Job: a dry, cooled housing for one LED of an underwater lamp, at 10 bar outside. Zero is the back of the front glass, before water pressure, in millimetres rearward.
- Glass: 26 x 3, sealed by a 22 x 1.5 O-ring. The water may push it back 0.1 at most.
- Bezel: thread M29 x 1, stopping at 7.5, 32 outside.
- LED board: 19.6 across, 0.8 thick, with a 4.2 mm wire hole 6.5 off the axis; it sheds about 10 W. The reflector above it needs a 20 mm bore and brings the board's seat to 6.1.
- Cradle ribs: up to 1.8 thick, bored 27.1, centred at 11.5 and 17; between them there is room for 32 across.
- Cable feedthrough: M8 x 1, thread 8 long, flange 14.5, entering from behind in line with the wire hole.

Fresh water and sea. Make 8,000 a year.

Ten watts must reach the water, so the body is aluminium 6061-T6, and the board sits on its solid floor. Behind that floor are 15.4 mm of metal. This depth carries the heat outward and holds the tapped port for the feedthrough, with only the 4.2 mm wire hole running on to the board.

All the sealing and locating faces are round, so it is turned. Rim, thread, grooves and pocket come from one chucking.

A rim 1 mm wide and 1.1 mm high stands inside the O-ring. At rest the glass is 0.1 mm off it, and the 1.5 mm cord is squeezed by 20%. At depth the water seats the glass on the rim, and the squeeze stops at 27%. The rim, not the rubber, then carries the pressure.

Two grooves, 27 mm across and 2 mm wide, drop into the cradle's ribs and fix the lamp lengthways without screws. Anodising covers the body, threads included.

CAD program (build123d, mm):

```python
"""Lamp body. z points forward along the beam; the brief's zero, the back of the glass at rest, lies at z = -7.5."""

from math import radians, tan
from build123d import *

SADDLES = (-19, -24.5)
LAMP_THREAD, LAMP_FACE, LAMP_SHOULDER, LAMP_BACK, LAMP_D, LAMP_GROOVE_D, LAMP_GROOVE_W = 29, -7.6, -15, -29, 31, 27, 2
LAMP_BORE, LAMP_FLOOR, LAMP_SEAL_D, LAMP_SEAL_DEPTH, LAMP_PORT = 20, -13.6, 22, 1.1, 6.5  # the O-ring lies round a rim that the water presses the glass on
LED_WIRE_HOLE = 4.2
LAMP_PORT_HOLE = (8, 1, 9.5, 11.5)
FLIP = Rot(180, 0, 0)


def turned(*corners):
    """A solid of revolution about z from (radius, z) corners."""
    with BuildPart() as part:
        with BuildSketch(Plane.XZ):
            with BuildLine():
                Polyline(*corners, close=True)
            make_face()
        revolve(axis=Axis.Z)
    return part.part


def peg(d, z0, z1, x=0, y=0, draft=0):
    """An upright round feature, d across at z0, that widens toward z1 by the draft."""
    plane, h = Plane((x, y, z0), z_dir=(0, 0, z1 - z0)), abs(z1 - z0)
    return Solid.make_cone(d / 2, d / 2 + h * tan(radians(draft)), h, plane) if draft else Solid.make_cylinder(d / 2, h, plane)


def lamp_body_outline():
    """From the rim under the glass round the outside to the back."""
    r, thread, seal, corners = LAMP_D / 2, LAMP_THREAD / 2, LAMP_FACE - LAMP_SEAL_DEPTH, []
    for z in SADDLES:
        corners += [(r, z + LAMP_GROOVE_W / 2), (LAMP_GROOVE_D / 2, z + LAMP_GROOVE_W / 2), (LAMP_GROOVE_D / 2, z - LAMP_GROOVE_W / 2), (r, z - LAMP_GROOVE_W / 2)]
    return [(LAMP_SEAL_D / 2, LAMP_FACE), (LAMP_SEAL_D / 2, seal), (thread - 0.6, seal), (thread, seal - 0.6), (thread, LAMP_SHOULDER + 2), (thread - 0.8, LAMP_SHOULDER + 2), (thread - 0.8, LAMP_SHOULDER), (r, LAMP_SHOULDER),
            *corners, (r, LAMP_BACK + 0.5), (r - 0.5, LAMP_BACK)]


def drilled(d, depth):
    """A blind hole down from z = 0, with the drill's point."""
    return turned((0, 0), (d / 2, 0), (d / 2, -depth), (0, -depth - d / 2 / tan(radians(59))))


def tapped(d, pitch, depth, drill_depth):
    return peg(d, 0, -depth) + drilled(d - pitch, drill_depth)


with BuildPart() as body:
    add(turned((0, LAMP_FLOOR), (LAMP_BORE / 2, LAMP_FLOOR), (LAMP_BORE / 2, LAMP_FACE), *lamp_body_outline(), (0, LAMP_BACK)))
    add(Pos(LAMP_PORT, 0, LAMP_BACK) * FLIP * tapped(*LAMP_PORT_HOLE), mode=Mode.SUBTRACT)
    add(peg(LED_WIRE_HOLE, LAMP_BACK, LAMP_FLOOR, LAMP_PORT), mode=Mode.SUBTRACT)

result = body.part
```
